A safety circuit board with live 24 V terminals stands level on standoffs, 30 mm above the deck of a rover's electronics bay, and someone who works there must be able to see it but not touch it or drop a tool on it. Six standoffs with M3 threads rise 30 mm above the board, at 0 and ±70 mm lengthwise and ±45 mm across from its centre. The board is 150 × 100 mm and 1.6 mm thick. Its wires leave sideways below the guard and then rise, which leaves room for 198 × 147 mm. The bay can cool to about −23 °C. One is needed a year.

Polycarbonate is clear and stays tough in the cold, where acrylic would crack under a dropped spanner. One piece a year is simply routed and cemented from 3 mm sheet, with no tool to make.

The guard is 170 × 120 mm, so it overhangs the board by 10 mm on every side. A finger or tool from above thus meets the sheet before the terminals at the board's edge. It still stays more than 13 mm inside the rising wires on each side.

All six standoffs are used, which leaves spans of only 70 × 90 mm, and 3 mm of sheet is stiff over those. The holes are 3.4 mm for M3 screws, so the plastic can shrink a little without pulling on them. The corners have a 6 mm radius.

A flat sheet alone does not keep fingers off the board: one fits through the 30 mm gap at the sides and reaches the terminals, which lie less than 20 mm inside the guard's edge, or the live underside. The guard therefore has a skirt of 3 mm polycarbonate strips, cemented under all four edges and flush with them. The strips are also cemented to each other at the corners, and rounded there with the sheet. The deck lies 30 + 1.6 + 30 = 61.6 mm below the sheet, so strips 58 mm deep end 3.6 mm above it. The twelve wires are up to 6 mm thick and cross the skirt 14 mm below the sheet. Each has a slot 7 mm wide, open at the bottom and ending 10 mm below the sheet, so the guard lifts off with the wires in place. The slots and the gap at the deck are too narrow for a finger, which is about 12 mm thick, but still let air through.

The part in CadQuery (millimetres):

```python
"""Board guard."""

import cadquery as cq

STOP_BOARD_HOLES = [(x, y) for x in (-70, 0, 70) for y in (-45, 45)]
GUARD = (170, 120, 3)
CLEAR = {3: 3.4, 4: 4.5, 5: 5.5, 6: 6.6, 8: 9, 10: 11, 12: 13.5}
GUARD_R, SKIRT_H = 6, 58
SLOT_W, SLOT_TOP = 7, 10  # width of a wire's slot, and how far below the sheet it ends
# A wire leaves each terminal straight toward the nearest edge
SUPPLY_TERMINAL, RELAY_TERMINAL, CHANNEL_TERMINAL = (-68, 25), (-68, -15), (68, 5)
LOOP_TERMINALS, BRAKE_TERMINALS = [(x, 42) for x in (-20, 20, 45)], [(x, -42) for x in (-51, -33, -15, 15, 33, 51)]


def make_plate(long, wide, thick, *holes, corner=0):
    """A rectangular plate with holes (x, y, diameter)."""
    plate = cq.Workplane("XY").rect(long, wide).extrude(thick)
    if corner:
        plate = plate.edges("|Z").fillet(corner)
    for x, y, d in holes:
        plate = plate.cut(cq.Workplane("XY").center(x, y).circle(d / 2).extrude(thick))
    return plate


def make_board_guard():
    """The sheet's underside is at z = 0; the skirt hangs from it, with a slot for each wire."""
    long, wide, thick = GUARD
    sheet = make_plate(*GUARD, *[(x, y, CLEAR[3]) for x, y in STOP_BOARD_HOLES], corner=GUARD_R)
    skirt = (
        make_plate(long, wide, SKIRT_H, corner=GUARD_R)
        .cut(make_plate(long - 2 * thick, wide - 2 * thick, SKIRT_H))
        .translate((0, 0, -SKIRT_H))
    )
    guard = sheet.union(skirt)
    for x, y in [SUPPLY_TERMINAL, RELAY_TERMINAL, CHANNEL_TERMINAL, *LOOP_TERMINALS, *BRAKE_TERMINALS]:
        out = (x, 0, 0) if abs(x) > 60 else (0, y, 0)
        slot = (
            cq.Workplane(cq.Plane(origin=(x, y, -SKIRT_H), xDir=(0, 0, 1), normal=out))
            .slot2D(2 * (SKIRT_H - SLOT_TOP), SLOT_W)
            .extrude(30)
        )
        guard = guard.cut(slot)
    return guard


result = make_board_guard()
```
